- Joins an air piston to a tool plate. 12,000 a year.
- Datum: the plate's back face, distances toward the piston in mm.
- Plate: an M4 bolt on the axis reaches 8.4 past the datum. The rod must be held against turning while it is tightened, in a gap of 5 between plate and cylinder body.
- Collar: 8 mm bore and an 8 x 12 U-cup seal. Drawn back, the seal's groove starts at 8.7; fully out, at 83.7.
- Piston: front face at 92.6, 10 long, 5 mm bore, with a 90° countersink to 7 mm in its far face. Nothing may stand proud of that face.
- Loads: 201 N of thrust; 1.4 kN of pull when the piston hits its stop.
- Slides at up to 500 mm/s, greased, in dry factory air.

A seal runs on this rod, so its surface must stay smooth and free of rust. Stainless 304, ground to 7.96 mm, does that without plating and leaves 0.04 mm of play in the collar.

Turning forms both ends. At the plate, an M4 thread 10.5 mm deep takes the bolt with room to spare. Two flats, 6 across and 4.5 long, take a spanner in the gap. They run out on a 30° slope by 6.2 mm, so the seal never reaches them in use.

At the piston, the rod steps to a 5.03 mm stem, a press fit. Its end is spun into the countersink as a cone 1 mm high, flush with the face. At the stop this cone holds 1,400 / (π x 5.03 x 1) = 89 MPa in shear, and the stem 70 MPa in tension. A nut would stand proud or lengthen the piston.

The model, in build123d:

```python
"""Piston rod. The end that meets the plate is at z = 0. Before riveting, its stem is plain and a little longer."""

from math import radians, tan
from build123d import *

STROKE = 75
M4, M5 = 4, 5
TAP_DRILL = {M4: 3.3, M5: 4.2}
DRILL_POINT = 118
EDGE_BREAK = 0.3
BODY_L = 108
RING_EDGE = 1.5
RING_GROOVE_W = 1.1
RING_X = RING_EDGE + RING_GROOVE_W
CLOSURE_FLOAT = 0.1  # room for the ring to spring in
CLOSURE_X = RING_X + CLOSURE_FLOAT
PLATE_GAP = 5
PLATE_X = -(STROKE + PLATE_GAP)
ROD_D = 8
ROD_PLAY = 0.04  # in the collar
ROD_THREAD, ROD_DRILLED = 10.5, 13
FLATS_AF, FLATS_LEAD_ANGLE, ROD_CHAMFER = 6, 30, 0.5
FLATS_L = 4.5
STEM_D, STEM_PRESS, RIVET_D = 5, 0.03, 7  # carries the piston
RIVET_H = (RIVET_D - STEM_D) / 2
PISTON_L = 10
BUMPER_T = 4
COVER_FLANGE = 3.7
COLLAR_FLANGE = BODY_L - STROKE - PISTON_L - 2 * (CLOSURE_X + BUMPER_T) - COVER_FLANGE
PISTON_X = CLOSURE_X + COLLAR_FLANGE + BUMPER_T
ROD_L = PISTON_X - PLATE_X


def point_length(d):
    """Height of a twist drill's point."""
    return d / 2 / tan(radians(DRILL_POINT / 2))


def turned(*outline):
    """A solid of revolution about z from its half section (radius, z)."""
    with BuildPart() as solid:
        with BuildSketch(Plane.XZ):
            Polygon(*outline, align=None)
        revolve(axis=Axis.Z)
    return solid.part


def drilling(d, depth, wide=None, wide_depth=0, mouth=0):
    """The room of a blind hole along +z: drilled d, tapped or reamed to wide, with a chamfered mouth."""
    r, big = d / 2, (wide or d) / 2
    start = [(big + mouth, 0), (big, mouth)] if mouth else [(big, 0)]
    step = [(big, wide_depth), (r, wide_depth)] if wide else []
    return turned((0, 0), *start, *step, (r, depth), (0, depth + point_length(d)))


def stem_allowance():
    """The length of stem that is spun over into the piston's countersink."""
    r, head = (STEM_D + STEM_PRESS) / 2, RIVET_D / 2
    return RIVET_H * ((r * r + r * head + head * head) / (3 * r * r) - 1) + EDGE_BREAK ** 2 / r


riveted = True

r, stem, end = (ROD_D - ROD_PLAY) / 2, (STEM_D + STEM_PRESS) / 2, ROD_L + PISTON_L
blank_end = end + stem_allowance()
tip = [(stem, end - RIVET_H), (RIVET_D / 2, end), (0, end)] if riveted else [(stem, blank_end - EDGE_BREAK), (stem - EDGE_BREAK, blank_end), (0, blank_end)]
flat, lead = FLATS_AF / 2, (ROD_D - FLATS_AF) / 2 / tan(radians(FLATS_LEAD_ANGLE))
thread = drilling(TAP_DRILL[M4], ROD_DRILLED, M4, ROD_THREAD)
with BuildPart() as rod:
    with BuildSketch(Plane.XZ):
        Polygon((0, 0), (r - ROD_CHAMFER, 0), (r, ROD_CHAMFER), (r, ROD_L), (stem, ROD_L), *tip, align=None)
    revolve(axis=Axis.Z)
    add(thread, mode=Mode.SUBTRACT)
    # Spanner flats, which run out on a slope that spares the rod seal
    with BuildSketch(Plane.XZ):
        Polygon((flat, 0), (ROD_D / 2, 0), (ROD_D / 2, FLATS_L + lead), (flat, FLATS_L), align=None)
        mirror(about=Plane.YZ)
    extrude(amount=ROD_D, both=True, mode=Mode.SUBTRACT)

result = rod.part
```
